A motor's front bearing is put in from the shaft side, and something must hold it there and keep water out. Distances run forward from the cap's seat in the housing.

- Bearing: outer ring 52 mm across, in a 52 mm bore; its front face lies 5 mm behind the seat. The ring may be touched only outside 46 mm.
- Shaft: 25 mm, turning at 5600 rpm; a circlip up to 33 mm across stands before the inner ring.
- Shaft seal: 25 × 35 × 7 mm.
- Housing: four M5 threads on a 62 mm circle at 45°; 75 mm free across at the seat.
- The machine's face is 13 mm before the seat; stay behind it.
- Thrust: 90 N forward from the bearing preload.
- IP65, hosed from the front. 4,000 a year.

Seal seat and spigot must run true to each other, so the cap is turned from 6061-T6 bar with both cut in one chucking, then drilled.

The spigot is 5.2 mm long against a bearing 5 mm behind the seat. The flange thus stands off by 0.2 mm, and the screws are sure to clamp the ring. Inside, the spigot is opened to 46 mm, which clears inner ring and circlip. A groove for a 1.5 mm O-ring seals it in the bore.

The seal sits in a 35 mm bore behind a 2 mm lip. The lip's 26 mm hole leaves 0.5 mm round the shaft and shields the rubber from a direct jet.

The flange is 74 mm across and 3.3 mm thick. That is ample for 90 N, but the screws load it far more, since they pull it toward its seat across the 0.2 mm gap. At 1.2 Nm each pulls with about 1.2 kN, 5 mm outside the spigot, and bends the 18 mm or so of flange that carry it to some 180 MPa, against a yield point of about 275 MPa. The usual 5.5 Nm for M5 would take it past yield, so tighten them to 1.2 Nm only. With so little torque and so short a grip, they need threadlocker. The hub ends 9.5 mm before the seat, 3.5 mm short of the machine's face.

The model, in CadQuery:

```python
"""Bearing cap.

z is 0 at the hub's front face and runs rearward, into the motor; the seat in the housing is at z = 9.5.
HUB_AT, CAP_AT, CAP_SEAT and FRONT_BEARING_AT are distances behind the machine's face.
"""

from math import cos, radians, sin
import cadquery as cq

def polar(radius, angle):
    return radius * cos(radians(angle)), radius * sin(radians(angle))


LEAD = 0.5  # lead-in chamfers
SLIP = 0.06
HUB_D, HUB_AT, HUB_HOLE, HUB_LIP = 48, 3.5, 26, 2
CAP_D, CAP_AT, CAP_SEAT = 74, 9.5, 13
CAP_BITE = 0.2  # the cap's flange stands off its seat, so that its spigot clamps the bearing
CAP_SCREWS = [polar(31, 45 + 90 * i) for i in range(4)]
SEAL_D = 35
SEAL_W = 7
FRONT_BEARING, FRONT_BEARING_AT = (25, 52, 15), 18
FRONT_SHOULDER_D = 46
GROOVE_DEPTH = 1.15
GROOVE_W = 2
GROOVE_AT = 1.5
CLEARANCE = {3: 3.4, 4: 4.5, 5: 5.5}


def half_section(points):
    """A sketch of (radius, z) points, to be revolved."""
    return cq.Workplane("XZ").polyline(points).close()


def spigot(d, at, length, groove_at=GROOVE_AT, play=SLIP):
    """The outline of a spigot with its O-ring groove, from its shoulder to its tip."""
    r, root = (d - play) / 2, d / 2 - GROOVE_DEPTH
    steps = [(r, 0), (r, groove_at), (root, groove_at), (root, groove_at + GROOVE_W), (r, groove_at + GROOVE_W), (r, length - LEAD), (r - LEAD, length)]
    return [(radius, at + z) for radius, z in steps]


CAP_L = FRONT_BEARING_AT - HUB_AT
CAP_FLANGE = (CAP_AT - HUB_AT, CAP_SEAT - CAP_BITE - HUB_AT)
CAP_FRONT = [(HUB_D / 2 - LEAD, 0), (HUB_D / 2, LEAD), (HUB_D / 2, CAP_FLANGE[0]), (CAP_D / 2 - LEAD, CAP_FLANGE[0]), (CAP_D / 2, CAP_FLANGE[0] + LEAD)]
CAP_BACK = [(CAP_D / 2, CAP_FLANGE[1]), *spigot(FRONT_BEARING[1], CAP_FLANGE[1], CAP_L - CAP_FLANGE[1])]
CAP_INSIDE = [(FRONT_SHOULDER_D / 2, CAP_L), (FRONT_SHOULDER_D / 2, HUB_LIP + SEAL_W + 1.5), (SEAL_D / 2 + LEAD, HUB_LIP + SEAL_W + 1.5),
              (SEAL_D / 2, HUB_LIP + SEAL_W + 0.3), (SEAL_D / 2, HUB_LIP), (HUB_HOLE / 2, HUB_LIP), (HUB_HOLE / 2, 0)]

cap = half_section(CAP_FRONT + CAP_BACK + CAP_INSIDE).revolve(360, (0, 0, 0), (0, 1, 0))
screw_holes = cq.Workplane("XY").pushPoints(CAP_SCREWS).circle(CLEARANCE[5] / 2).extrude(CAP_L)

result = cap.cut(screw_holes)
```
